Compressed air at up to 2.8 bar leaves a small compressor hot and damp, and must be cooled on its way into a water separator in the same case. The separator's top has two upright sockets for 6 mm tube, 12 mm deep and 90 mm apart, with a cap 28 mm across and 8 mm high midway between them. From the plane of the sockets, the compressor is 20 mm to one side and an exhaust fan 38 mm to the other; the case roof is 250 mm above the separator, and 600 are needed a year.

Heat has to leave through the tube wall, so I use copper and fold the tube up and down between the two sockets. One 6 mm tube with a 1 mm wall makes four upright runs at 30 mm pitch. Its length is 430 mm of straights plus three half-circles of 15 mm radius, 571 mm in all. Less 12 mm in each socket, that exposes π × 6 × 547 = 10,300 mm² to the fan's air. The coil's top stands 136 mm above the separator, so 114 mm stay free under the roof: if the air still leaves too warm, all four runs can be made longer.

All bends lie in one plane, so the coil is only 6 mm deep and clears compressor and fan. The bend radius is 2.5 times the tube's diameter, which limits flattening. Pressure is no concern: 0.28 × 4/(2 × 1) gives 0.6 MPa in the wall.

The outer legs run straight into the sockets. The middle bend stops 7 mm above the separator's cap. It is also a low point where water can gather, so the air must carry that water on; this is to be tested.

The model, in CadQuery:

```python
"""Cooling coil. The origin is the lower end of an outer leg, on the floor of its socket, 12 mm below the separator's top; z is up."""

import cadquery as cq

COIL_PITCH, COIL_H, COIL_D = 30, 130, 6

p, r = COIL_PITCH, COIL_PITCH / 2
path = cq.Workplane("XZ").moveTo(0, 0).lineTo(0, COIL_H)
for k, (level, other, bulge) in enumerate([(COIL_H, 45, r), (45, COIL_H, -r), (COIL_H, 0, r)]):
    path = (
        path.threePointArc((k * p + r, level + bulge), (k * p + p, level))
        .lineTo(k * p + p, other)
    )

result = (
    cq.Workplane("XY")
    .circle(COIL_D / 2)
    .circle(COIL_D / 2 - 1)
    .sweep(path.wire())
)
```
